At the front of a servo motor's shaft a customer's hub needs a 25 mm shoulder, and a two-lip rubber seal needs a track of the same diameter. Both must come from a separate part, because a bearing has to pass along the shaft first. Its front face lies in the mounting plane. Behind that plane the shaft is 20.005 mm across from 0.5 mm on, and a circlip begins at 7.8 mm. The seal covers the first 7 mm. The shaft turns at 3,000 rpm in splash water or gear oil, and the hub pushes with 200 N. It must come off again when the bearing is changed. Yearly need: 5,000.

A seal lip wears a groove in soft steel, so the track is 100Cr6, turned from tube, hardened and ground, then blackened.

- The length is 7.8 mm, from the mounting plane to the circlip, so a hub's push also has a positive stop behind it.
- The bore is 19.985 mm, 0.02 tight. With a 2.5 mm wall that gives about 38 MPa of pressure and 170 MPa of hoop stress, which hardened bearing steel carries easily. Friction alone holds about 38 × 408 mm² × 0.15 = 2.3 kN, against 200 N.
- The last 1 mm is turned down to 23 mm. A puller grips in this neck, clear of the seal's track.
- The bore's edges and the front rim have 0.5 mm chamfers, which start the press fit and spare the seal's lips as they slide on.

CAD program (CadQuery, mm):

```python
"""Collar. The hub seats on its face, the seal runs on it, and a puller grips its neck. The circlip behind it holds the bearing; at 0.02 tight its hoop stress is 170 MPa."""

import cadquery as cq

FRONT_BEARING = (20, 47, 14, 28.6)  # 6204: bore, outside, width, inner ring
FRONT_BEARING_AT = 9
LEAD = 0.5  # lead-in chamfer
CIRCLIP_T = 1.2
COLLAR_D = 25
COLLAR_PRESS = 0.015
COLLAR_NECK_D = 23
COLLAR_NECK_L = 1
COLLAR_L = FRONT_BEARING_AT - CIRCLIP_T


def ring(bore_d, d, length, z=0.0):
    return cq.Workplane("XY", origin=(0, 0, z)).circle(d / 2).circle(bore_d / 2).extrude(length)


def bush(bore_d, d, length, lead=LEAD, z=0.0):
    """A ring with all four edges chamfered."""
    return ring(bore_d, d, length, z).faces("<Z or >Z").edges().chamfer(lead)


collar = bush(FRONT_BEARING[0] - COLLAR_PRESS, COLLAR_D, COLLAR_L).cut(
    ring(COLLAR_NECK_D, COLLAR_D + 1, COLLAR_NECK_L, COLLAR_L - COLLAR_NECK_L)
)

result = collar
```
